The foremost lens of a microscope objective needs a cell that holds it true to the barrel and keeps liquid out. Zero is the face that the cell rests on; positive is toward the specimen, which lies at +20.5.

The barrel bore is 20.40 mm up to +4.3. An M21 ring with an 18 mm bore comes down from the front and clamps the cell at +5.5. From behind, a neighbouring cell, 17.4 mm in diameter, reaches in to +3, and its 15.5 mm lens to +7.8; both may sit 0.1 mm off centre.

The lens is 13 mm in diameter and 3.9 mm thick, front vertex at +11.8, with a 45° bevel outside a 9.6 mm clear face. That face is hollow, with a radius of 50 mm, so the bevel begins at +12.03. A nose cap covers the cell with a 30° inner cone that ends in an 11.6 mm hole at +11.95; the cap's front is at +12.3. Light arrives at NA 0.45. The lens is wiped with ethanol. 1,500 a year.

What fixes this shape is what has to pass through or into it. It is turned from C360 brass and blackened, with a 5.5 mm land lapped to 20.39 mm, for 0.01 mm of play in the bore. The clamp ring presses on the front of that land, and the body above is 17.6 mm to go through the ring.

Inside, a 17.8 mm skirt bore, 3.7 mm deep, clears the neighbouring cell. A 16 mm bore to +8.2 then clears its lens and leaves 0.8 mm of wall.

The front lens goes in from behind and its bevel rests on a 45° seat, so wiping pushes it against glue in a 13.04 mm pocket, with metal in front at the edge. The opening is 9.6 mm. On the axis the light is 2 × 8.35 × 0.504 = 8.4 mm wide there.

The tip is an 11.4 mm rim that stands in the cap's hole with a 0.1 mm gap, narrow enough to fill with sealant. It ends 0.15 mm below the cap's front.

The model, in CadQuery:

```python
"""Front cell."""

from math import copysign, radians, sqrt, tan
import cadquery as cq

SHOULDER_Z = 5
NOSE_Z = SHOULDER_Z + 51.8
LAPPED = 0.01
GLUE = 0.04
EDGE = 0.2
L1_D = 13
L1_Z = 56.3
L1_FRONT = -50
L1_CLEAR = 9.6
CELL_D = 20.4
GUIDE_TO = 40
SECOND_LAND = 3.5
SHIM_BORE = 17.8
SHIM_T = 0.5
SECOND_Z = GUIDE_TO + SHIM_T
FRONT_Z = SECOND_Z + SECOND_LAND + SHIM_T
FRONT_LAND, FRONT_SKIRT_L, FRONT_D, FRONT_BORE, FRONT_BORE_L = 5.5, 3.7, 17.6, 16, 8.2
CAP_SLOPE = 30
RIM_D, RIM_H, RIM_SUNK = 11.4, 0.45, 0.15  # the black rim round the front lens


def sag(radius, d):
    """How far a lens face falls back from its vertex at diameter d; a hollow face rises."""
    return radius - copysign(sqrt(radius**2 - d**2 / 4), radius)


def section(outside, inside):
    """Half section of a turned piece. Outlines are (diameter, z)."""
    return cq.Workplane("XZ").polyline([(d / 2, z) for d, z in outside + inside[::-1]]).close()


FRONT_L = NOSE_Z - RIM_SUNK - FRONT_Z
L1_RIM = L1_Z - sag(L1_FRONT, L1_CLEAR) - FRONT_Z
FRONT_OUT = [
    (CELL_D - LAPPED - 2 * EDGE, 0), (CELL_D - LAPPED, EDGE), (CELL_D - LAPPED, FRONT_LAND), (FRONT_D, FRONT_LAND),
    (FRONT_D, FRONT_L - RIM_H - (FRONT_D - RIM_D) / 2 * tan(radians(CAP_SLOPE))), (RIM_D, FRONT_L - RIM_H), (RIM_D, FRONT_L)]
FRONT_IN = [
    (SHIM_BORE, 0), (SHIM_BORE, FRONT_SKIRT_L), (FRONT_BORE, FRONT_SKIRT_L), (FRONT_BORE, FRONT_BORE_L), (L1_D + GLUE, FRONT_BORE_L + 1),
    (L1_D + GLUE, L1_RIM - (L1_D + GLUE - L1_CLEAR) / 2), (L1_CLEAR, L1_RIM), (L1_CLEAR, FRONT_L)]

result = section(FRONT_OUT, FRONT_IN).revolve(360, (0, 0, 0), (0, 1, 0))
```
